This shaft carries a quadcopter's propeller at up to 5,200 rpm, with 7 mN m of torque and 0.5 N of lift, on an aircraft where every gram counts. Measured up from the gear's lower face, a gear with a D-shaped bore (3.03 mm, its flat 1.125 mm from the axis, with three crush ribs on a 2.83 mm circle in its lowest 2 mm that hold the shaft with about 20 N) covers 0 to 6.3 mm, bearings of 3 mm bore sit at 6.6 to 8.6 and 22.9 to 24.9 mm, and the propeller hub has a 3.03 mm bore that ends at 36.2 mm and a cross screw of 1.2 x 4 mm at 32.3 mm. The propeller is fitted first and the shaft then slides down through both bearings by hand, 240,000 times a year.

Low mass and a hand-sliding fit lead to aluminium 7075-T6: the shaft weighs 0.7 g, where steel would weigh 1.9 g. It is turned from rod, ground and anodised.

The ground diameter is 2.98 mm, about 2.99 with the anodised layer, so it passes 3 mm bearings without force. It has one diameter throughout, because a collar anywhere below the hub would stop it sliding through.

The flat is 1.1 mm from the axis and exactly 6.3 mm long. Through it the gear turns the shaft, and its end is the stop that sets the gear's height. The gear's crush ribs hold it there, with about 20 N against 0.5 N of lift. The 1.05 mm cross hole lets the 1.2 mm screw cut its own thread. The 36.2 mm length reaches the end of the hub's bore, which brings the two cross holes level. Chamfers of 0.3 mm at both ends lead the shaft into bearings, hub and gear.

CAD program (build123d, mm):

```python
"""Rotor shaft."""

from functools import cache
from build123d import *

LEAD_IN = 0.3
LOWER_BEARING_Z = 22.3
SHAFT_D, SHAFT_L, SHAFT_FLAT, SHAFT_HOLE = 3, 36.2, 1.1, 1.05  # flat: from the axis
ROD_D = SHAFT_D - 0.02  # 2.99 once anodised: it slides through the bearings by hand
END_FLOAT = 0.3  # between gear and lower bearing, while the hub stands on the upper one
GEAR_W = 1.7
BOSS_UP = 1.4
BOSS_DOWN = 3.2
GEAR_H = BOSS_DOWN + GEAR_W + BOSS_UP
GEAR_Z = LOWER_BEARING_Z - END_FLOAT - GEAR_H
HUB_SCREW_Z = 48


@cache
def make_rotor_shaft():
    with BuildPart() as shaft:
        Cylinder(ROD_D / 2, SHAFT_L, align=(Align.CENTER, Align.CENTER, Align.MIN))
        chamfer(shaft.edges().filter_by(GeomType.CIRCLE), LEAD_IN)
        with Locations((SHAFT_FLAT, 0, 0)):
            Box(SHAFT_D, SHAFT_D, GEAR_H, align=(Align.MIN, Align.CENTER, Align.MIN), mode=Mode.SUBTRACT)
        with Locations(Location((0, 0, HUB_SCREW_Z - GEAR_Z), (0, 90, 0))):
            Hole(SHAFT_HOLE / 2)
    return shaft.part


result = make_rotor_shaft()
```
